Design the skin that closes the underside of a drone's body. It carries no flight load, only airflow and handling, in sun and rain. We need 60 a year, with little money for tooling.

Datum: body centre, z = 0 at the rim, where the upper shell meets it. That rim is a cross, 311 mm across between the arms. Four arm flanges stand on the 45-degree diagonals with their faces 205 mm out; don't touch them. Bulkheads and ribs, made to suit your inside, are bonded in. Four spacers at (±99, ±23) end at z = -34.85 and are bonded to the floor.

These pass through the floor:
- a box 168 mm wide, from y = -128 to 144, with 13 mm ears at (±90, ±80); a 6 mm door as wide as the box, hinged at its lower edge, closes the rear end, and neither box nor door rises above z = -26
- two leg blocks 31 mm wide, reaching x = ±124
- four arm locks with 10 mm hexagons, 166 mm out on the diagonals.

Cooling air from a fan with a 36 mm opening must get out here.

The job is a large, light, weatherproof skin at low tooling cost. I vacuum-form it from ASA, which stands sunlight, in one hollow tool, so the outside takes the tool's shape. Splitting the body at its widest line leaves no undercut, and 2 degrees of draft at the rim lets the part out.

Forming leaves about 1.15 mm on the flanks, 0.95 on the ridges and 1.05 on the floor. That is enough because bulkheads and ribs hold the shape. The floor is flat, at z = -36 outside, so its inner face meets the spacers with 0.1 mm for glue.

The arm ends are trimmed at 204 mm, 1 mm short of the flanges. All openings are milled after forming, with rounded corners. The box and leg blocks get 0.8 mm of air at their sides, and each lock a 14 mm hole. At the rear the box's opening curves in to y = 142 at the middle; the skin's edge is at z = -24.4 there, so box and door pass 1.6 mm beneath it. Four slots of 34 x 16 mm let the air out; together they have nearly twice the area of the fan's opening.

CAD program (CadQuery, mm):

```python
"""Lower shell."""

import math
import cadquery as cq

SEAM = 205                                   # centre to arm seam
ARM_ANGLES = (45, 135, 225, 315)             # the diagonals, in degrees from +x
SKIN, SKIN_RIDGE, SKIN_FLOOR = 1.15, 0.95, 1.05      # what forming leaves of the sheet: flanks, ridges, belly
SEAM_A, SEAM_B, WAIST, BELLY = 43, 28, 110, 36
PLAN = [(SEAM, SEAM_A), (170, 56), (WAIST + 25, WAIST - 25), (WAIST, WAIST)]      # half an arm stub from above, seam to waist
KEEL = [(SEAM, SEAM_B, SEAM, 23.7, 15.5), (155, 41, 157, 34, 25), (74, 42, 70, 32, 42), (0, 42, 58, 58, 42)]      # underside
SHELL_END = SEAM - 1                         # the arm's flange seats on the socket, clear of the shells
DRAFT = 2                                    # at the shells' rims
BOX_W = 168
BOX_FRONT = -128
BOX_REAR = 144
BOX_CORNER = 12
BOX_EAR = (90, 80)
BOX_EAR_D = 13
BOX_GAP = 0.8
DOOR_SWEEP = 240
LOCK_X = 166
HARD_W = 31
HARD_X = (90, 124)
STEPS = 30                                   # of the grid of points that carries the skin, each way
CUT_DEPTH = 60


def polar(r, angle):
    return r * math.cos(math.radians(angle)), r * math.sin(math.radians(angle))


def corners(x, y):
    return [(-x, -y), (x, -y), (-x, y), (x, y)]


def spun(shapes):
    """Shapes of one arm, on every arm."""
    return [s.rotate(cq.Vector(0, 0, 0), cq.Vector(0, 0, 1), a) for a in ARM_ANGLES for s in shapes]


def plan_rows(inset):
    inward = [(0, 1), (0.3, 1), polar(1, 45), polar(1, 45)]
    return [(x - nx * inset, y - ny * inset) for (x, y), (nx, ny) in zip(PLAN, inward)]


def hull_net(wall, floor):
    """Control points of half an arm stub below the widest line, seam to waist."""
    net = []
    for k, (rx, rz, sx, sy, flank) in enumerate(KEEL):
        (ex, ey), leaning = plan_rows(wall)[k], plan_rows(wall + flank * math.tan(math.radians(DRAFT)))[k]
        top, shoulder = floor - rz, sy if sx == sy else sy * (1 - wall / ey)
        net.append([(rx, 0, top), (sx, shoulder, top), (*leaning, top * flank / rz), (ex, ey, 0)])
    return net


def bezier(points, t):
    """The point at t on the cubic with these control points."""
    weights = [(1 - t) ** 3, 3 * t * (1 - t) ** 2, 3 * t ** 2 * (1 - t), t ** 3]
    return tuple(sum(w * c for w, c in zip(weights, axis)) for axis in zip(*points))


def skin(net):
    """The smooth patch over half an arm stub."""
    steps = [i / STEPS for i in range(STEPS + 1)]
    grid = [[cq.Vector(*bezier([bezier(row, s) for row in net], t)) for s in steps] for t in steps]
    return cq.Face.makeSplineApprox(grid, tol=1e-4, minDeg=3, maxDeg=8)


def hull(wall=0, floor=0, flat=0):
    """Lower half of the body: one smooth patch, mirrored and turned to eight, with a flat for the belly box."""
    patch, half = skin(hull_net(wall, floor)), SEAM_A - wall
    arch = cq.Workplane(obj=patch).edges(">X").val()
    flank = cq.Workplane(obj=patch).edges(">Z").val()
    seam = cq.Edge.makeLine(cq.Vector(SEAM, -half, 0), cq.Vector(SEAM, half, 0))

    cap = cq.Face.makeFromWires(cq.Wire.assembleEdges([arch, arch.mirror("XZ"), seam]))
    plan = cq.Face.makeFromWires(cq.Wire.assembleEdges(spun([flank, seam, flank.mirror("XZ")])))
    faces = spun([patch, patch.mirror("XZ"), cap]) + [plan]
    body = cq.Workplane(obj=cq.Solid.makeSolid(cq.Shell.makeShell(faces)))
    return body.cut(cq.Workplane("XY", origin=(0, 0, flat - BELLY)).circle(SEAM).extrude(-40))


def half_shell(flat):
    ends = (
        cq.Workplane("XY")
        .box(2 * SHELL_END, 2 * SHELL_END, 2 * SEAM)
        .rotate((0, 0, 0), (0, 0, 1), 45)
    )
    return hull().cut(hull(SKIN, SKIN_RIDGE, flat)).intersect(ends)


def rounded(places, width, height, radius):
    return (
        cq.Workplane("XY")
        .pushPoints(places)
        .rect(width, height)
        .extrude(-CUT_DEPTH)
        .edges("|Z")
        .fillet(radius)
    )


def belly_openings():
    """For the belly box with its door, the legs, the cooling air and the arm locks."""
    door = cq.Workplane("XY").center(0, BOX_REAR - 2 + DOOR_SWEEP).circle(DOOR_SWEEP).extrude(-CUT_DEPTH)
    box = (
        rounded(
            [(0, (BOX_FRONT + SEAM) / 2)],
            BOX_W + 2 * BOX_GAP,
            SEAM - BOX_FRONT + 2 * BOX_GAP,
            BOX_CORNER + BOX_GAP,
        )
        .cut(door)
        .edges("|Z and >Y")
        .fillet(4.5)
    )
    legs = rounded([(0, 0)], 2 * (HARD_X[1] + 4), HARD_W + 2 * BOX_GAP, 4.5)
    ears = rounded(corners(*BOX_EAR), BOX_EAR_D + 5, BOX_EAR_D + 4, 4.5)
    air = cq.Workplane("XY").pushPoints(corners(106, 49)).slot2D(34, 16, 90).extrude(-CUT_DEPTH)
    locks = (
        cq.Workplane("XY")
        .pushPoints([polar(LOCK_X, a) for a in ARM_ANGLES])
        .circle(7)
        .extrude(-CUT_DEPTH)
    )
    return box.union(legs).union(ears).union(air).union(locks)


result = half_shell(SKIN_FLOOR).cut(belly_openings())
```
